The front of a 2U battery case is open until your panel closes it. Take the middle of the case's front skin as datum. The opening is 409 wide at mid-height and 70 high, with 4.5 corners and ends leaning in 3 degrees. The skin falls back 3 degrees above and below the middle, and turns round 28 mm corners that start 192 out. Behind the upper and lower edges is a groove 2.5 wide, starting 4.3 under the skin; its floor slopes from 3 deep at the outer side to 4.5 at the inner. The panel drops in from above with the lid off, and the lid must then close over it without help. Supports for leads begin 13.7 behind the datum. The groove's rear wall stands 1.7 into the opening. Four ribs in floor and lid, 1.8 thick, stand 7.7 into it from 9.6 behind the datum, at 176 and 76 left and 10 and 110 right of the middle; their sloped ends lead the panel into the groove. Someone may shove the middle with a palm, 150 N. Indoor use, flame class V-0, and it is the face the customer sees. We need 10,000 a year.

A flat plate would bow under a palm, and there are only 13.7 mm to stiffen it in. So the panel is an ABS V0 moulding with a 3.2 mm wall and 19 upright ribs at 20.6 mm, reaching 13.4 behind the face. A 60 mm palm bears on three ribs, 50 N each: 50 x 70 / 4 = 875 N·mm on about 50 mm³ at the middle groove, or 17.5 MPa, where I allow 24.

The panel is held by a 2 mm tongue all round. It reaches 3.5 mm behind the case wall and lies 0.2 behind the groove's front face. Chamfers on its upper and lower tips guide the lid over it and clear the groove's sloping floor. With the draft on its edges, the gap at the face is about 0.4 mm above and below, and 0.75 at each end, where a long moulding varies most.

Nine shallow grooves dress the face. They are 0.8 mm deep and leave 2.4 of wall. The ribs are about 1.3 mm thick where they join it, thin enough to limit sink marks.

The model, in build123d:

```python
"""Front panel, drawn about the middle of the case with its face toward +Y.

The brief's datum lies at y = 135; turn the panel 180 degrees about z to fit it.
"""

from functools import cache
from math import radians, tan
from build123d import *

WIDTH, DEPTH, HALF, CORNER_R = 440, 270, 44, 28
DRAFT, RIB_DRAFT = 3, 0.6
LEAN = tan(radians(DRAFT))
BEVEL_R = 1.5
WALL = 3
WINDOW_X, WINDOW_Z, WINDOW_R = 204.5, 35, 4.5  # half sizes of the openings for the panels
LEAD_IN = (0.8, 1.2)
FRONT_T, REAR_T, PANEL_DRAFT = 3.2, 2.4, 1
PANEL_PLAY, END_PLAY = 0.1, 0.4  # all round at PANEL_Y, and more at each end; the draft adds to both toward the face
PANEL_Y = DEPTH / 2 - 17  # a plane just behind the wrapped ends
TONGUE_AT, TONGUE_T, TONGUE_LAP, RETURN_T = 4.5, 2, 3.5, 2
GROOVES, GROOVE_PITCH, GROOVE_W, GROOVE_LONG = 9, 6.9, 4.8, 371
GROOVE_DEEP, GROOVE_DRAFT = 0.8, 33  # a quarter of the wall
VENT_PITCH = (5.15, 8.7)
LAND_X, LAND, LAND_PROUD = -113.5, (146, 67), 0.6  # a label's land on the case's rear panel; here only LAND_PROUD counts, where the ribs are drawn from
BRACES = 19
FRONT_BRACE_T = 1.4
BRACE_H = 14
BRACE_PITCH = 4 * VENT_PITCH[0]


@cache
def form(inset=0, height=HALF, bevel=None, blend=BEVEL_R):
    """Half of the case as a solid, `inset` under its skin."""
    with BuildPart() as body:
        with BuildSketch():
            RectangleRounded(WIDTH - 2 * inset, DEPTH - 2 * inset, CORNER_R - inset)
        extrude(amount=height, taper=DRAFT)
        if bevel:
            top = body.faces().sort_by(Axis.Z)[-1]
            chamfer(top.edges(), *bevel, reference=top)
        if bevel and blend:
            fillet([edge for edge in body.edges() if edge.center().Z > 1 and edge.bounding_box().size.Z < 0.01], blend)
    return body.part


@cache
def both_halves(inset, height=HALF, bevel=None):
    with BuildPart() as body:
        add(form(inset, height, bevel, blend=0))
        mirror(about=Plane.XY)
    return body.part


def blade(x, y, height):
    """A drafted rib or pocket that hangs from z = 0, where it is x by y."""
    with BuildPart() as body:
        with BuildSketch():
            Rectangle(x, y)
        extrude(amount=-height, taper=RIB_DRAFT)
    return body.part


def window(grow=0, taper=0, shorter=0):
    """The panel's outline, drawn out through the wall at +Y; its ends lean with the case."""
    x, z = WINDOW_X + grow - shorter, WINDOW_Z + grow
    with BuildPart() as body:
        with BuildSketch(Plane.XZ.offset(-PANEL_Y)) as outline:
            Polygon((x, 0), (x - z * LEAN, z), (z * LEAN - x, z), (-x, 0), (z * LEAN - x, -z), (x - z * LEAN, -z), align=None)
            fillet([v for v in outline.vertices() if abs(v.Y) > 1], WINDOW_R + grow)
        extrude(amount=PANEL_Y - DEPTH / 2 - WALL, taper=taper)
    return body.part


@cache
def panel_outside(front):
    """A panel's face as a solid. This one is grooved; the case's rear panel, not drawn here, has a flat land instead."""
    with BuildPart() as face:
        add(window(-PANEL_PLAY, PANEL_DRAFT, END_PLAY))
        add(both_halves(0), mode=Mode.INTERSECT)
        if front:
            with BuildPart(mode=Mode.SUBTRACT):
                for z in [(k - GROOVES // 2) * GROOVE_PITCH for k in range(GROOVES)]:
                    with BuildSketch(Plane.XZ.offset(abs(z) * LEAN - DEPTH / 2 - 0.2)):
                        with Locations((0, z)):
                            Rectangle(GROOVE_LONG, GROOVE_W)
                    extrude(amount=GROOVE_DEEP + 0.5, taper=GROOVE_DRAFT)
                add(both_halves(GROOVE_DEEP), mode=Mode.SUBTRACT)
        else:
            with BuildSketch(Plane.XZ.offset(-PANEL_Y)):
                with Locations((LAND_X, 0)):
                    RectangleRounded(*LAND, 1)
            extrude(amount=PANEL_Y - DEPTH / 2 - LAND_PROUD)
    return face.part


def tongue_face():
    """All behind the outer face of the tongue, whose upper and lower tips have a lead-in."""
    wide, high = LEAD_IN
    return both_halves(TONGUE_AT, WINDOW_Z + TONGUE_LAP + high, (2 * wide, 2 * high))


def panel(front):
    with BuildPart() as body:
        add(window(TONGUE_LAP))  # tongue all round, behind the shells' walls
        add(tongue_face(), mode=Mode.INTERSECT)
        add(panel_outside(front))
        add(both_halves(TONGUE_AT + TONGUE_T), mode=Mode.SUBTRACT)
        with BuildPart(mode=Mode.SUBTRACT):
            add(window(-RETURN_T, PANEL_DRAFT, END_PLAY))
            add(both_halves(FRONT_T if front else REAR_T), mode=Mode.INTERSECT)
    return body.part


def braces(thick, within):
    """Upright ribs take a hand's push; `within` trims them clear of the face."""
    with BuildPart() as ribs:
        with Locations(Pos(0, DEPTH / 2 + LAND_PROUD, 0) * Rot(-90, 0, 0)), GridLocations(BRACE_PITCH, 0, BRACES, 1):
            add(blade(thick, 2 * (WINDOW_Z - RETURN_T), BRACE_H))
        add(within, mode=Mode.INTERSECT)
    return ribs.part


with BuildPart() as body:
    add(panel(True))
    add(braces(FRONT_BRACE_T, both_halves(FRONT_T - 1)))

result = body.part
```
